- Job: fixed half of a one-hand pipe cutter; holds 16 to 32 mm pipe, guides the blade and forms one grip.
- Datum: pivot axis at (0, 0), y to nose, blade at z = 0.
- Blade: 1.5 mm thick; edge at x = -8, y = 12 to 56 when locked. Turns 59° open, 1.5° further shut. Its open-stop shoulder, 10.7 mm from the pivot, rises 40° toward +x when locked.
- Pivot bolt: 6.9 mm shoulder, 8.3 mm long, must not clamp the body; washer 10 mm.
- Moving lever: 8 mm thick ear, edge at x = -1, y = -42.5 to -21; stop it at 1.5°.
- Spring: 1.7 mm wire foot at (8.5, -45); coil at (5.5, -72.5), 15.2 mm across, 12.9 mm wide.
- Locking bail: 1.5 mm wire hinged at (3, -143), 20 mm between legs.
- Loads: cradle 1.14 kN, pivot 1.44 kN, closing stop 1.1 kN.
- Wet sites; 50,000 a year.

The hook, bearing cheeks and hollow grip belong in one piece. At this volume that means an A380 die casting, powder coated against wet.

The cradle's 21.5 mm radius takes 32 mm pipe, and its 20 mm width steadies the pipe. Round the pivot the body drops to 8 mm, so the bolt's 8.3 mm shoulder stays 0.3 mm longer and cannot pinch the slot. The 7 mm hole is reamed.

A 1.8 mm slot is too thin to core. Two passes of an 80 mm saw cut it: one clears the edge, the other ends where the blade's shoulder stops at 59°.

The grip is a channel, 14.5 mm wide at x = 0, shaped by one slide. It houses the coil, a cross rib that meets the ear flat at 1.5°, and a lug with a 3 mm eye for the spring's foot. The walls thicken toward the pivot to carry the cheeks' load. Two 1.8 mm holes in the tail take the bail.

CAD program (CadQuery, mm):

```python
"""Body."""

import cadquery as cq
from math import atan2, cos, degrees, hypot, radians, sin, sqrt, tan


def turned(x, y, angle):
    """A point turned about the pivot."""
    a = radians(angle)
    return x * cos(a) - y * sin(a), x * sin(a) + y * cos(a)


OPEN, SQUEEZE = 59, 1.5  # degrees from locked to the open stop and to the closed stop
BODY_T = 20
PANEL_T = 8
DRAFT, INNER_DRAFT, SLIDE_DRAFT = 1.5, 4, 2.5
EDGE_R, ROOT_R, PANEL_ROOT_R = 0.7, 1, 2.4
PIVOT_D, PIVOT_MOUTH = 7, 7.6  # reamed, and over the cast chamfers
SPRING_D = 1.7
BAIL_HOLE = 1.8
DIMPLE_D = 3.4  # cast mouths of these holes, wide enough to clear the wire's bend
SHOULDER = 14  # the tang's shoulder, which is the open stop, aims at this y over the pivot
SLOPE = 40  # its slope in degrees, to lie on the arc that the saw leaves
FOOT = cq.Vector(8.5, -45)
EYE_D = 3  # lets the foot's bend through with a quarter twist; the spring's other end, held in the lever's ear, guides the coil
EYE = FOOT - cq.Vector((EYE_D - SPRING_D) / 2, 0)
BAIL_AT = cq.Vector(3, -143)
BODY_BACK = [(-2, -150, 0), (2, -152, 6), (8.5, -150, 6), (16.5, -96, 250), (15, 20, 0)]
BODY_FRONT = [(5, 20, 0), (10, 53, 0), (14, 57.5, 3.5), (8.5, 64.5, 9), (-5.5, 65, 20),
              (-19.5, 49.5, 28), (-21, 11, 30), (-9, -25, 150), (-1.5, -64, 200), (2, -108, 250)]
BODY_BACK_R = 3
SEAT, SEAT_R = cq.Vector(15, 33.5), 21.5  # cradle for pipe of 16 to 32 mm outside (ISO 161-1)
RIM_R, RIM_TOP, RIM_BLEND = 26, 58, 15  # the raised rim narrows toward the hook's tip
LIP_X, LIP_R = 15.5, 3.5  # lead-in at the cradle's mouth
BODY_PANEL, PANEL_R = [(-30, -9.5, 0), (10.5, -8.5, 2.5), (10.5, RIM_TOP, 0), (20, RIM_TOP, 0),
                       (20, 70, 0), (-30, 70, 0)], 2.5
EAR_X = -1  # the edge of the lever's ear, which ends the squeeze flat on a cross rib
RIB_TOP = [turned(EAR_X, y, SQUEEZE) for y in (-36, -31)]
BODY_CHANNEL = [(-45, -150.5, 0), (6, -147.5, 3), (14, -96, 250), (13, -36.5, 1.5), *[(x, y, 0.5) for x, y in RIB_TOP],
                (13, -30.5, 1.5), (12.5, -13.5, 0), (-45, -11, 0)]
BODY_CHANNEL_W, LUG_T, LUG_R = 14.5, 1.5, 0.6  # widths at x = 0
BODY_GUSSET = (-24, 23)  # from this y the walls thicken at this angle, to take the cheeks' load
LUG = [(14, 4.5, 0), (4.5, 3.5, 3)]  # half the lug round the spring's eye
SAW_D = 80
BODY_SLOT = 1.8
JAW_CUT = [(28, 46), (26, 26)]
STOP_SAG = 0.15  # of the sawn arc over the open blade's shoulder
STOP_Y = SHOULDER * cos(radians(SLOPE)) + STOP_SAG - SAW_D / 2
STOP_CUT = [turned(x, STOP_Y, SLOPE - OPEN) for x in (-62, -21)]


def rounded(corners):
    """Anticlockwise corners (x, y, radius) as bends: centre, radius (negative if hollow), normals before and after."""
    points = [cq.Vector(x, y) for x, y, _ in corners]
    up = cq.Vector(0, 0, 1)
    bends = []
    for i, p in enumerate(points):
        before = (p - points[i - 1]).normalized().cross(up)
        after = (points[(i + 1) % len(points)] - p).normalized().cross(up)
        r = corners[i][2] if before.cross(after).z > 0 else -corners[i][2]
        bends.append((p - (before + after) * (r / (1 + before.dot(after))), r, before, after))
    return bends


def outline(bends, z=0, grow=0):
    """The closed line round these bends at height z, moved outward by grow."""
    sketch, end = cq.Workplane(origin=(0, 0, z)), None
    for centre, r, before, after in bends:
        if r:
            start = centre + before * (r + grow)
        else:
            start = centre + (before + after) * (grow / (1 + before.dot(after)))
        if end is None:
            sketch = sketch.moveTo(start.x, start.y)
        elif (start - end).Length > 1e-6:
            sketch = sketch.lineTo(start.x, start.y)
        end = start
        if r:
            end = centre + after * (r + grow)
            sketch = sketch.threePointArc(centre + (before + after).normalized() * (r + grow), end)
    return sketch.close()


def drafted(bends, floor, top, angle):
    """A solid from z = floor to z = top, with walls that lean outward by this angle."""
    grow = (top - floor) * tan(radians(angle))
    wires = [outline(bends, floor).val(), outline(bends, top, grow).val()]
    return cq.Workplane(obj=cq.Solid.makeLoft(wires, True))


def half_handle():
    """The handle above its parting, drafted, with the back rounded for the hand."""
    half = drafted(rounded(BODY_BACK + BODY_FRONT), 0, BODY_T / 2, -DRAFT)
    back = half.faces(">Z").edges().filter(
        lambda e: e.Center().y < 19 and (e.Center().x > 5 or e.Center().y < -149))
    return back.fillet(BODY_BACK_R)


def creases(body):
    """The sharp edges of a solid, but for those on the parting."""
    solid = body.val()

    def sharp(edge):
        middle = edge.positionAt(0.5)
        n = [face.normalAt(middle) for face in edge.ancestors(solid, "Face").Faces()]
        return abs(edge.positionAt(0.25).z) > 0.1 and n[0].getAngle(n[-1]) > radians(5)

    return body.edges().filter(sharp)


def wedge(corners, width, way, edge_r, *gusset):
    """A channel or lug of a grip. It widens toward +x (way 1) or -x (way -1); gussets narrow its head end."""
    solid = outline(rounded(corners), -width).extrude(2 * width)
    for y, angle in [(0, 0), *gusset]:
        for side in (1, -1):
            normal = (-way * tan(radians(SLIDE_DRAFT)), tan(radians(angle)), side)
            plane = cq.Plane((0, y, side * width / 2), normal=normal)
            solid = solid.cut(cq.Workplane(plane).rect(400, 400).extrude(50))
    mouth = corners[0][0]
    return creases(solid).filter(lambda e: abs(e.Center().x - mouth) > 0.1).fillet(edge_r)


def dimple(at, z, d):
    return cq.Solid.makeCone(d / 2, d / 4, d / 4, cq.Vector(at.x, at.y, z), cq.Vector(0, 0, -1))


def saw_cut(path, width):
    (x0, y0), (x1, y1) = path
    return (
        cq.Workplane(origin=((x0 + x1) / 2, (y0 + y1) / 2, -width / 2))
        .slot2D(hypot(x1 - x0, y1 - y0) + SAW_D, SAW_D, degrees(atan2(y1 - y0, x1 - x0)))
        .extrude(width)
    )


def drill(at, d, depth=BODY_T):
    return cq.Workplane(origin=(at.x, at.y, -BODY_T / 2)).circle(d / 2).extrude(depth)


def body_channel():
    lug = [(x, FOOT.y + y, r) for x, y, r in LUG] + [(x, FOOT.y - y, r) for x, y, r in reversed(LUG)]
    # the lug's root on the back wall
    root = cq.selectors.BoxSelector((12.5, FOOT.y - 5, -2), (13.5, FOOT.y + 5, 2))
    return (
        wedge(BODY_CHANNEL, BODY_CHANNEL_W, -1, ROOT_R, BODY_GUSSET)
        .cut(wedge(lug, LUG_T, 1, LUG_R))
        .edges(root)
        .fillet(LUG_R)
    )


def cradle():
    """The bends of the pipe's seat, open toward +x, with the lip at its mouth."""
    top = SEAT.y + SEAT_R
    box = rounded([(LIP_X, 0, 0), (2 * SEAT_R, 0, 0), (2 * SEAT_R, top, 0), (LIP_X, top, 0)])
    x = LIP_X - LIP_R
    lip = cq.Vector(x, SEAT.y - sqrt((SEAT_R + LIP_R) ** 2 - (SEAT.x - x) ** 2))
    touch = (lip - SEAT).normalized()
    _, _, above, left = box[3]
    return box[:3] + [(SEAT, SEAT_R, above, touch), (lip, -LIP_R, touch, left)]


def panel():
    """The bends of the sunk panel, which runs round the rim."""
    corners = rounded(BODY_PANEL)
    x = BODY_PANEL[1][0] - PANEL_R
    toe = cq.Vector(x, SEAT.y - sqrt((RIM_R + PANEL_R) ** 2 - (SEAT.x - x) ** 2))
    y = RIM_TOP - RIM_BLEND
    blend = cq.Vector(SEAT.x - sqrt((RIM_R - RIM_BLEND) ** 2 - (SEAT.y - y) ** 2), y)
    low, high = (SEAT - toe).normalized(), (SEAT - blend).normalized()
    _, _, right, down = corners[2]
    rim = [(toe, PANEL_R, right, low), (SEAT, -RIM_R, low, high), (blend, -RIM_BLEND, high, down)]
    return corners[:2] + rim + corners[3:]


def body_casting():
    top = BODY_T / 2 + 1
    hollow = drafted(panel(), PANEL_T / 2, top, INNER_DRAFT).faces("<Z").edges().fillet(PANEL_ROOT_R)
    half = half_handle().cut(drafted(cradle(), 0, top, DRAFT)).cut(hollow)
    half = (
        creases(half)
        .fillet(EDGE_R)
        .cut(dimple(cq.Vector(0, 0), PANEL_T / 2, PIVOT_MOUTH))
        .cut(dimple(BAIL_AT, BODY_T / 2, DIMPLE_D))
    )
    return half.union(half.mirror("XY")).cut(body_channel())


result = (
    body_casting()
    .cut(saw_cut(JAW_CUT, BODY_SLOT))
    .cut(saw_cut(STOP_CUT, BODY_SLOT))
    .cut(drill(cq.Vector(0, 0), PIVOT_D))
    .cut(drill(BAIL_AT, BAIL_HOLE))
    .cut(drill(EYE, EYE_D, BODY_T / 2 + LUG_T))  # through the far wall and the lug
)
```
